A tilting table for stone slabs turns on two hinge pins. Two of these bearings sit in each hinge lug, one from each side.

- Lug: steel, 60 mm thick, bored 60 mm right through. Datum: its middle plane.
- Pin: hard-chromed, 49.92 mm.
- Grease comes in through a 6.8 mm hole at the middle plane and must reach both bearings.
- A steel thrust ring stands 31 mm from the middle plane on each side. The lug itself must not rub on it.
- Load: 42 kN per lug, shared by its two bearings. Motion: 85° in 40 s, a few times a day.
- Water and stone slurry outside. Greased by hand.
- 240 a year.

Slow swinging under a high load, with grease and some grit, suits a plain bronze bush. I turn it from cast phosphor bronze tube.

It is 27.8 mm long and sits from 3 to 30.8 mm off the middle plane. The 6 mm left between the two bushes is the grease groove, so no groove has to be cut. At the outside the bush stands 0.8 mm proud of the lug and meets the thrust ring first, with 0.2 mm to spare.

Pressure is 21,000 N / (50 x 27.8 mm) = 15 MPa, modest for this bronze at such a speed.

The outside is 60.09 mm, a press fit in the 60 mm bore. Pressing closes the inside by about as much, so it is turned to 50.1 and ends near 50.01, which gives the pin 0.09 mm of play. Chamfers of 0.8 mm lead in both bush and pin.

The model, in OpenSCAD:

```openscad
// Hinge bush.

$fn = 180;

edge = 0.8;  // lead-in chamfer of turned pieces and bores
hinge_bore = 50;
hinge_lug_bore = 60;
bush_z = [3, 30.8];  // two to a lug; the room between them is the grease groove
bush_outside = hinge_lug_bore + 0.09;
bush_inside = hinge_bore + 0.1;  // pressing closes the bore by 0.09

// A turned ring with chamfered corners, outside and in the bore.
module turned_ring(outside, inside, z, edge) {
    ro = outside / 2;
    ri = inside / 2;
    rotate_extrude()
        polygon([
            [ri + edge, z[0]],
            [ro - edge, z[0]],
            [ro, z[0] + edge],
            [ro, z[1] - edge],
            [ro - edge, z[1]],
            [ri + edge, z[1]],
            [ri, z[1] - edge],
            [ri, z[0] + edge]
        ]);
}

turned_ring(bush_outside, bush_inside, bush_z, edge);
```
